- Sits on top of a 400 V bushing outdoors. It presses the stem's rubber seal and carries the live terminal hardware.
- Heights count from the top face of the porcelain below, which is 48 across.
- Stem: 20 diameter, threaded M20 from 25 up to its end at 108.
- Seal: a rubber ring round the stem, 8 thick when free, to be squeezed to 6.4. It then spreads to about 36 across.
- Stop ring: 48 outside, 40 inside, 2 thick. The cap must land on it once the seal is squeezed, so that the rest of the force goes past the seal.
- A washer of 44 diameter bears on top. It takes 62 mm of the stem together with the nuts, and a cable lug up to 15 more.
- Load: 16 N m on the nut, or 16 / (0.2 x 0.02) = 4,000 N.
- Rain, sun, -20 to 40 °C. 900 a year.

The cap is pressed on hard and stands in the rain for decades. Glazed porcelain bears that, as long as it is loaded in compression. The simple round shape is pressed green, then glazed and fired.

A recess of 40 diameter and 4.4 depth takes the seal. With the 2 mm stop ring it leaves 6.4 for the rubber, a squeeze of a fifth, and the rubber has about 2 mm a side to spread. The cap's rim then lands on the ring. Even if that took all the force, it would see 4,000 / 553 = 7 MPa.

The outside is 52, so the rim overhangs ring and joint by 2 mm. The upper edge is rounded by 4, which leaves a flat of exactly 44 for the washer.

The top face lies at 30. That is 5 above the start of the stem's thread, so the nut always finds thread, and the stem still has room for a thick lug. The hole of 22 clears the stem by 1 a side.

The part in FreeCAD (millimetres):

```python
"""LV cap. Heights count from the top of the transformer's cover, so the top face of the porcelain below lies at LV_TOP."""

import FreeCAD as App
import Part
from FreeCAD import Vector

SEAL_SET = 0.8  # the squeezed seal sits in this share of its free thickness
LV_TOP = 68
LV_CAP_R = 26
LV_CAP_TOP = 98
LV_STEM = (20, -94, 176)  # thread, lower end, upper end
STEM_SEAL_T = 8
CAP_RECESS_W = 10
CAP_GAP = 2  # a hard ring fills it once the stem's seal is squeezed by a fifth, and takes the rest of the nut's force past that seal to the porcelain below


def cylinder(radius, bottom, top):
    return Part.makeCylinder(radius, top - bottom, Vector(0, 0, bottom))


def edges_at(shape, z):
    return [e for e in shape.Edges if abs(e.CenterOfMass.z - z) < 1e-6]


d = LV_STEM[0]
radius = LV_CAP_R
seat = LV_TOP
top = LV_CAP_TOP
rounding = (2, 4)

hole_r, recess_r, rim, floor = d / 2 + 1, d / 2 + CAP_RECESS_W, seat + CAP_GAP, seat + STEM_SEAL_T * SEAL_SET

cap = cylinder(radius, rim, top)
cap = cap.makeFillet(rounding[0], edges_at(cap, rim))
cap = cap.makeFillet(rounding[1], edges_at(cap, top))

result = cap.cut(cylinder(hole_r, rim - 1, top + 1)).cut(cylinder(recess_r, rim - 1, floor))
Part.show(result)
```
